- Needed: 200 a year, to close the top of a robot's base housing before it is bolted against a ceiling frame.
- Datum: the middle of the opening in plan; depths are from the ceiling face.
- The opening is 146 mm wide between the side walls and 200 mm long between flat end panels.
- Four recesses in the walls' flanges form the seats, 5.9 mm deep. They are centred at ±70 mm along the housing, 14.5 mm wide, and reach 82.25 mm to either side, with corner radii of 5.25 mm.
- Each seat has an M3 thread, at ±70 and ±77.5 mm.
- A motor inside comes up to 9 mm below the ceiling face, and an air tube to 8 mm.
- Nothing may touch the ceiling, screw heads included.
- Dry indoor air; no load but its own weight.

Everything has to fit between the ceiling and an air tube 8 mm below it, so this is a flat plate. I use 1.9 mm aluminium 5052, laser-cut, tumbled and painted; 200 a year would not pay for a press tool.

On the 5.9 mm deep seats its upper face lies 4 mm below the ceiling. An M3 pan head is 2.4 mm high and keeps 1.6 mm of air. Underneath, about 3 mm remain over the motor and 2.1 mm over the air tube.

The body is 199.5 × 144 mm, which leaves 1 mm at each wall and 0.25 mm at each end panel. Two crosswise strips, 14 mm wide and 164 mm long, form the four ears that drop into the recesses. Their ends have 5 mm radii to suit milled pockets. Each ear has a 3.4 mm hole for its screw.

The part in build123d (millimetres):

```python
"""Top plate. The middle of the opening lies at x = 36, y = 0; z = 0 is the plate's underside, 5.9 mm below the ceiling face, and z points up."""

from typing import NamedTuple
from build123d import *

class Holes(NamedTuple):
    """A pattern of holes that start in the face at z and run along way (-1: down)."""

    at: list
    z: float
    d: float
    depth: float
    way: int = -1
    kind: str = "plain"  # plain, reamed, tapped or countersunk
    through: bool = True
    sink: tuple = None  # diameter and depth of a counterbore or countersink


def both(*places):
    """Each place and its mirror image across the plate's middle plane, y = 0."""
    return [(x, side * y) for x, y in places for side in (1, -1)]


CLEAR = {3: 3.4, 4: 4.5, 5: 5.5, 6: 6.6, 8: 9.0}
BASE_H = 149
LID_T = 1.9
BASE_FRONT, BASE_REAR = -64, 136
BASE_MID, BASE_L = (BASE_FRONT + BASE_REAR) / 2, BASE_REAR - BASE_FRONT
WALL_IN = 73
TOP_STEP = 4
TOP_SEAT = BASE_H - TOP_STEP - LID_T
TOP_SCREWS = Holes(both((BASE_MID - 70, 77.5), (BASE_MID + 70, 77.5)), TOP_SEAT, 3, 8, kind="tapped", through=False)
TOP_EAR = (14, 82)  # width and reach of the top plate's ears
LID_GAP = 0.25


def top_ears(play):
    with BuildSketch() as sketch:
        with Locations(*[(x, 0) for x, y in TOP_SCREWS.at if y > 0]):
            RectangleRounded(TOP_EAR[0] + 2 * play, 2 * TOP_EAR[1] + 2 * play, 5 + play)
    return sketch.sketch


def top_plan():
    with BuildSketch() as sketch:
        with Locations((BASE_MID, 0)):
            Rectangle(BASE_L - 2 * LID_GAP, 2 * WALL_IN - 2)
        add(top_ears(0))
        with Locations(*TOP_SCREWS.at):
            Circle(CLEAR[3] / 2, mode=Mode.SUBTRACT)
    return sketch.sketch


with BuildPart() as plate:
    extrude(top_plan(), amount=LID_T, dir=(0, 0, 1))

result = plate.part
```
